Where two frame tubes of a small four-rotor aircraft cross, this piece must hold them square and at a fixed distance. The lower tube is 12 mm with a 0.8 mm wall and runs lengthwise. The upper is 10 mm with a 1 mm wall, runs across, and has its axis 15 mm higher.

Each tube is gripped from its far side by a bought clamp half, 8 mm wide. The lower half has M3 holes 18 mm apart across the craft; the upper half has them 16 mm apart lengthwise. One 2.5 × 8 mm pin on the crossing's centre line has to enter 2.55 mm holes in both tubes. Uneven rotor thrust presses the tubes together with up to 56 N, and a wall strike can push 140 N along the upper tube. The yearly need is 24.

Two seats at right angles, back to back, make this a milled piece; at 24 a year I cut it from 6061-T6 bar. In plan it is a cross with arms 8 mm wide, matching the clamp halves: 25 mm long across the craft and 23 mm lengthwise, with 4.5 mm fillets between the arms.

It is 14 mm high. Each face stops 0.5 mm short of its tube's axis, which leaves a 1 mm gap to the clamp half, so the screws squeeze the tube and not the block. Between the seats 4 mm of metal remains. The pin is held there in a 2.48 mm hole and stands 2 mm into each tube. At 140 N it bears on the upper tube's 1 mm wall with 56 MPa; the lower tube lies across that push and is held by its seat.

The M3 threads are cut in the block, so neither clamp needs nuts. Each side gets its holes before its seat is milled, then the piece is tumbled and anodised.

The part in CadQuery (millimetres):

```python
"""Cross block. Lies between a side tube (along x) and the cross tube over it; a clamp half is screwed to each face, and one pin enters both tubes."""

import cadquery as cq

M3 = 3
KEY_SEAT = 2.48
BIG_TUBE, SMALL_TUBE = 12, 10
SIDE_Z = 151
CLAMP_W, CLAMP_GAP, CLAMP_CROWN, CLAMP_SCREW, CLAMP_EAR, CLAMP_CORNER = 8, 1, 2, 3, 3.5, 2
BIG_HALF, SMALL_HALF = BIG_TUBE / 2 + CLAMP_CROWN, SMALL_TUBE / 2 + CLAMP_CROWN
BIG_PITCH, SMALL_PITCH = BIG_TUBE + 2 * CLAMP_SCREW, SMALL_TUBE + 2 * CLAMP_SCREW
BIG_LEN, SMALL_LEN = BIG_PITCH + 2 * CLAMP_EAR, SMALL_PITCH + 2 * CLAMP_EAR
DECK_Z = SIDE_Z + BIG_HALF  # a clamp half's height above the lower tube's axis
CROSS_Z = DECK_Z + SMALL_HALF
CROSS_BLOCK_WAIST = 4.5

rise = CROSS_Z - SIDE_Z
base = cq.Workplane("XY", origin=(0, 0, CLAMP_GAP / 2))


def bar(length, width):
    return base.rect(length, width).extrude(rise - CLAMP_GAP).edges("|Z").fillet(CLAMP_CORNER / 2)


side_tube = cq.Workplane("YZ").circle(BIG_TUBE / 2).extrude(SMALL_LEN, both=True)
cross_tube = cq.Workplane("XZ", origin=(0, 0, rise)).circle(SMALL_TUBE / 2).extrude(BIG_LEN, both=True)

result = (
    bar(CLAMP_W, BIG_LEN)
    .union(bar(SMALL_LEN, CLAMP_W))
    .edges("|Z")
    .edges(cq.selectors.BoxSelector((-CLAMP_W, -CLAMP_W, 0), (CLAMP_W, CLAMP_W, rise)))
    .fillet(CROSS_BLOCK_WAIST)
    .faces(">Z")
    .workplane(origin=(0, 0, 0))
    .pushPoints([(0, -BIG_PITCH / 2), (0, BIG_PITCH / 2), (-SMALL_PITCH / 2, 0), (SMALL_PITCH / 2, 0)])
    .hole(M3)
    .faces(">Z")
    .workplane(origin=(0, 0, 0))
    .hole(KEY_SEAT)
    .cut(side_tube)
    .cut(cross_tube)
)
```
